- Six a year are needed, one under each motor of a 52 g indoor drone. The craft stands and lands on them.
- Datum: motor axis, at floor level; z up.
- Above sits a flat frame ring, 10 mm across with a 6.03 mm bore, its underside at z = 10.5.
- The motor can, 6.00 mm across, comes down through that ring. This part stops it at z = 7 and helps to hold it, yet lets it be pulled out upward.
- Two leads of 0.8 mm leave the can's underside and turn toward the frame's centre. Their plug, 4.5 × 4.2 × 2.1 mm, must pass out the same way.
- On that inward side a rubber strip, between radius 2.8 and 3.8 mm, rests on this part at z = 10.5.
- A hard landing pushes up with 16 N.
- Dry indoor floors.

The foot has to cushion a landing, grip a can and let wires out. Polyurethane is soft enough for the first two. Six pieces do not pay for a mould, so each is turned from rod in one chucking, which keeps bore and outside on one axis.

The bore is 5.85 mm, 0.15 mm under the can, with a 0.4 mm lead-in. It ends in a seat at 7 mm. A 4 mm well below, down to z = 4, gives the leads room to turn. A milled slot 2.4 mm wide runs from there to the top, so the plug passes on edge.

The rim is 8.5 mm across. It stays inside the ring, gives a face for glue and backs the rubber strip.

Outside, ribs alternate with necks down to a blunt tip. The tightest neck, round the can, keeps about 12.8 mm² beside the slot, so a landing presses it with 16 / 12.8 = 1.3 MPa.

The part in CadQuery (millimetres):

```python
"""Foot."""

import cadquery as cq

FRAME_Z = 10.5  # underside above the floor
RING_D = 10
CAN_D = 6
CAN_L = 15
CAN_TOP = 22
FOOT_SIDE = [(2.5, 0), (3.1, 1.3), (2.6, 2.1), (3.85, 3.4), (3, 4.7), (4.25, 6), (3.55, 7.3), (4.25, 8.6), (4.25, FRAME_Z)]  # radius, height
FOOT_BLEND = 0.6
FOOT_BORE, FOOT_LEAD_IN = CAN_D - 0.15, 0.4  # grips the can's lower end
FOOT_SEAT = CAN_TOP - CAN_L  # the can stops here; the foot's rim is glued under the ring
FOOT_WELL_D, FOOT_WELL_Z = 4, 4  # room for the leads to turn
FOOT_SLOT = 2.4  # the leads leave toward the frame's centre, which is -x here, and their plug passes on edge

profile = (
    cq.Sketch()
    .polygon([(0, 0), *FOOT_SIDE, (0, FRAME_Z), (0, 0)])
    .vertices(cq.selectors.BoxSelector((1, -1, -1), (5, FRAME_Z - 1, 1)))
    .fillet(FOOT_BLEND)
    .reset()
)

slot = cq.Workplane("XY", origin=(-RING_D / 4, 0, FOOT_WELL_Z)).box(
    RING_D / 2, FOOT_SLOT, FRAME_Z, centered=(True, True, False)
)

foot = (
    cq.Workplane("XZ")
    .placeSketch(profile)
    .revolve(360, (0, 0, 0), (0, 1, 0))
    .copyWorkplane(cq.Workplane("XY", origin=(0, 0, FRAME_Z)))
    .cboreHole(FOOT_WELL_D, FOOT_BORE, FRAME_Z - FOOT_SEAT, FRAME_Z - FOOT_WELL_Z)
    .faces(">Z")
    .edges(cq.selectors.RadiusNthSelector(0))
    .chamfer(FOOT_LEAD_IN)
    .cut(slot)
)

result = foot
```
